This is the thumb piece on each control stick of a drone's remote. The pilot pushes it sideways for minutes on end, often with damp hands, and it must neither slip nor come off.

Heights are from the stick's pivot, along the upright stick. The stem ends in a shoulder at 16 mm, about 5.4 mm across, with an ABS stud 3.9 mm across and 2.8 mm high above it. The stick leans 20° in every direction. Around it, the housing has a raised surround whose top is 9.6 mm above the pivot; the knob may not touch it at full lean. The knob goes on last, from above, after the housing is closed.

A thumb wants a broad, dished top, so the knob is 15.5 mm across and 4.6 mm high, with its centre 0.5 mm below its rim. Twenty grooves run down the sloping flank for grip.

At a 20° lean the lower edge comes down to 16 cos 20° − 7.75 sin 20° = 12.4 mm above the pivot. The surround ends at 9.6 mm, so 2.8 mm remains.

I use ABS because the stud is ABS too, and solvent cement then joins them. The bore is 4 mm across and 3 mm deep: 0.05 mm a side for the cement, and 0.2 mm above the stud so that the knob sits down on the shoulder.

A solid knob would sink on top as it cools. A ring-shaped hollow underneath leaves a sleeve of 1.1 mm around the stud and a skirt of about 1.3 mm. Every surface draws along the stick's axis, so the mould simply opens.

CAD program (OpenSCAD, mm):

```openscad
// Stick knob. Its lower edge is z = 0, level with the stem's shoulder, 16 above the stick's pivot.

$fn = 96;

KNOB_D = 15.5;
KNOB_H = 4.6;
STEM_D = 4;

// The arc of radius r that rounds a clockwise corner between the points before and after it.
function rounded(before, corner, after, r, steps = 24) =
    let (
        a = atan2(corner.y - before.y, corner.x - before.x),
        b = atan2(after.y - corner.y, after.x - corner.x),
        middle = 90 + (a + b) / 2,
        centre = corner - r / cos((a - b) / 2) * [cos(middle), sin(middle)]
    )
    [for (k = [0 : steps])
        let (angle = 90 + a + (b - a) * k / steps)
        centre + r * [cos(angle), sin(angle)]];

module rod(start, end, d) {
    way = end - start;
    translate(start)
        rotate([0, acos(way.z / norm(way)), atan2(way.y, way.x)])
            cylinder(d = d, h = norm(way));
}

module profile() {
    top = [0, KNOB_H - 0.5];
    flank = [KNOB_D / 2 - 0.1, 1.4];
    polygon(concat(
        [top],
        rounded(top, [4.3, KNOB_H], flank, 0.8),
        [
            flank,
            [KNOB_D / 2, 0],
            [KNOB_D / 2 - 1.3, 0],
            [KNOB_D / 2 - 1.4, 0.8],
            [4, 2.8],
            [3.2, 2.8],
            [3.1, 0],
            [STEM_D / 2, 0],
            [STEM_D / 2, 3],
            [0, 3]
        ]
    ));
}

difference() {
    rotate_extrude()
        profile();
    for (k = [0 : 19])
        rotate([0, 0, 18 * k])
            rod([3.9, 0, KNOB_H + 0.8], [KNOB_D / 2 + 0.3, 0, 1.35], 0.9);
}
```
